- Fills out the back of a leather glove on a combat robot's arm, so that the glove looks like a hand and lands softly.
- Datum: the palm's rear edge, on the arm's centre line; x points to the fingertips.
- Underneath lies a flat metal hand: a palm from x 0 to 56 and y -21 to 43, with four fingers 11 mm wide. Their centre lines end at (126, -23), (130, 3), (127, 29) and (106, 50).
- Glove: leaves about 9 mm above the metal in the fingers and 16 mm over the palm, where a second filler follows.
- The glove is pulled on from the fingertips and must slide over everything.
- Motion: 80 double slaps a minute, up to 16 N at the fingertips.
- One a year.

The filler must be light, soft and easy to slide leather over. Foam sheet does all three. It is cut flat on a laser, which follows the four fingers without a die.

It is 8 mm thick. That nearly fills the 9 mm in the fingers, yet the glove still goes on without bunching the foam. Over the palm it leaves about 8 mm for the second filler.

The outline repeats the metal hand's palm and fingers, so no hard edge shows through the back of the glove and the whole underside can be glued. The fingers end in half circles, and 3 mm radii at their roots keep the foam from tearing there when the glove is pulled on. The palm's rear corners are rounded to 6 mm.

It stops at the palm's rear edge, as the arm begins behind it.

The part in build123d (millimetres):

```python
"""Hand pad.

The palm's rear edge lies at x = 126 here, so x is 126 more than in the brief; y is the same, and the glued underside is z = 0.
"""

from build123d import *

TONGUE = 16
TONGUE_X = 85
PALM_X, PALM_Y, PALM_R, FINGER_W, WEB_R, PAD_T = (126, 182), (-21, 43), 6, 11, 3, (8, 5)
FINGER_BONES = [((172, -21), (252, -23)), ((172, -1), (256, 3)), ((172, 19), (253, 29)), ((168, 42), (232, 50))]
UP = (0, 0, 1)


def hand_outline(tongue):
    with BuildSketch() as sketch:
        with Locations((sum(PALM_X) / 2, sum(PALM_Y) / 2)):
            Rectangle(PALM_X[1] - PALM_X[0], PALM_Y[1] - PALM_Y[0])
        fillet(sketch.vertices().group_by(Axis.X)[0], PALM_R)
        for root, tip in FINGER_BONES:
            SlotCenterPoint(tuple((a + b) / 2 for a, b in zip(root, tip)), tip, FINGER_W)
        roots = [v for v in sketch.vertices() if abs(v.X - PALM_X[1]) < 0.01 or v.X > PALM_X[0] + 2 * PALM_R and min(abs(v.Y - y) for y in PALM_Y) < 0.01 and v.X < PALM_X[1]]
        fillet(roots, WEB_R)
        if tongue:
            with Locations((TONGUE_X, 0)):
                Rectangle(PALM_X[0] + PALM_R - TONGUE_X, TONGUE, align=(Align.MIN, Align.CENTER))
            fillet([v for v in sketch.vertices() if abs(v.X - PALM_X[0]) < 0.01 and abs(abs(v.Y) - TONGUE / 2) < 0.01], WEB_R)
    return sketch.sketch


with BuildPart() as part:
    extrude(hand_outline(False), PAD_T[0], UP)

result = part.part
```
